Each gear motor of a 0.7 kg robot car hangs on an upright piece between two decks 30 mm apart. Take the point on the lower deck's top under the wheel shaft, y rearward and z up, in mm: the 5.4 shaft passes through at z 12, and M2.5 motor screws at y 7.7, z 3.25 and 20.75. Both decks have slots 6.4 x 3.9, 3.5 deep, at y −10 and 20. An M3 screw comes up through the lower deck at y 13.5 and reaches z 10.5; a 6 mm wide nut and stud hang 2.5 below the upper deck at y 3.5. The motor's can points inboard past the piece's front edge, and its sleeve comes back to y −13.3. The wheel, 28.5 outboard of the motor's face, may carry 7 N; the motor stalls at 0.08 N m and shakes. 4,000 a year, no moulds.

The slots suit 3.5 mm sheet, so this is a flat plate of laser-cut acrylic, tabbed into both decks. The wheel's moment is 7 x 28.5 = 200 N mm. Even if all of it fell on the weakest section between the decks, about 23 mm wide across the shaft hole and the nut's pocket, the stress would be 200 / (23 x 3.5² / 6) = 4 MPa.

The plate is 29.7 mm high, 0.3 less than the gap, so the upper deck rests on its own posts. A notch at the top clears the hanging nut.

The screw pulls on a nut trapped in a T-shaped slot. Because the motor shakes, the slot is sized for a locking nut, and 1 mm reliefs take the sharp corners away beside its ledges. The rear tab's slot leaves only 1.7 mm of seat just behind the screw, so a 5 mm heel reaches past it and the screw pulls between two seats. The 8 mm shaft hole keeps well clear of the shaft, and the front edge, at y −13, clears the can's sleeve by 0.3 mm.

The part in CadQuery (millimetres):

```python
"""Motor bracket. Lies flat: x runs to the rear from the axle, y up from the lower deck."""

import cadquery as cq

SIDES = (1, -1)  # left, right
NUT = {2.5: (5, 2), 3: (5.5, 2.4)}
M25_HOLE = 2.7
M3_HOLE = 3.2
LOCK_NUT = {2.5: (4.7, 4, 2.75), 3: (5.2, 4.4, 4)}  # ISO 10511: collar across at its foot and its top, height in all
SHEET = 3.5  # every acrylic piece
SLOT_PLAY = 0.3
CASTER_H = 14
DECK_GAP = 30
LOWER_Z = CASTER_H + SHEET
LOWER_TOP = LOWER_Z + SHEET
TYRE_R = 33
AXLE_Z = TYRE_R
MOTOR_BOLT_X, MOTOR_BOLT_Y = 7.7, 8.75
BRACKET_Y, BRACKET_L, BRACKET_TAB, BRACKET_SCREW_Y = 5, 36, 6, 13.5
BRACKET_TABS = [BRACKET_Y + way * (BRACKET_L - BRACKET_TAB) / 2 for way in SIDES]
BRACKET_H = DECK_GAP - SLOT_PLAY  # the upper deck rests on its spacers alone
BRACKET_SHAFT_HOLE, BRACKET_RELIEF = 8, (10, 4)
BRACKET_HEEL = (5, 8)  # long, high: a seat behind the rear tab, so that the screw pulls between two seats
T_SLOT_DEPTH, T_SLOT_NUT, T_SLOT_RELIEF = 12.5, 5.7, 1
BOARD_POST_Y = (3.5, 53)


def t_slot(body, x, nut_height):
    """Cut the way up from y = 0 for an M3 screw and its trapped nut."""
    left, right = [x + way * (NUT[3][0] + SLOT_PLAY) / 2 for way in (-1, 1)]
    top = T_SLOT_NUT + nut_height + SLOT_PLAY
    relief_mid, relief_top = T_SLOT_NUT + T_SLOT_RELIEF / 2, T_SLOT_NUT + T_SLOT_RELIEF
    return (
        body.pushPoints([(x, 0)])
        .rect(M3_HOLE, 2 * T_SLOT_DEPTH)
        .cutBlind(SHEET)
        # no sharp corner beside the nut's ledges
        .moveTo(left, T_SLOT_NUT)
        .lineTo(right, T_SLOT_NUT)
        .threePointArc((right + T_SLOT_RELIEF / 2, relief_mid), (right, relief_top))
        .lineTo(right, top)
        .lineTo(left, top)
        .lineTo(left, relief_top)
        .threePointArc((left - T_SLOT_RELIEF / 2, relief_mid), (left, T_SLOT_NUT))
        .close()
        .cutBlind(SHEET)
    )


axle, back, (heel_l, heel_h) = AXLE_Z - LOWER_TOP, BRACKET_Y + BRACKET_L / 2, BRACKET_HEEL
bracket = (
    cq.Workplane("XY")
    .pushPoints([(BRACKET_Y, BRACKET_H / 2)])
    .rect(BRACKET_L, BRACKET_H)
    .extrude(SHEET)
    .pushPoints([(x, DECK_GAP / 2) for x in BRACKET_TABS])
    .rect(BRACKET_TAB, DECK_GAP + 2 * SHEET)
    .extrude(SHEET)
    .polyline([(back, 0), (back + heel_l, 0), (back + heel_l, heel_h - heel_l), (back, heel_h)])
    .close()
    .extrude(SHEET)
    .pushPoints([(BOARD_POST_Y[0], DECK_GAP)])
    .rect(BRACKET_RELIEF[0], 2 * BRACKET_RELIEF[1])  # clears the nut that hangs below the upper deck
    .cutBlind(SHEET)
    .pushPoints([(0, axle)])
    .circle(BRACKET_SHAFT_HOLE / 2)
    .cutBlind(SHEET)
    .pushPoints([(MOTOR_BOLT_X, axle + way * MOTOR_BOLT_Y) for way in SIDES])
    .circle(M25_HOLE / 2)
    .cutBlind(SHEET)
)
bracket = t_slot(bracket, BRACKET_SCREW_Y, LOCK_NUT[3][2])

result = bracket
```
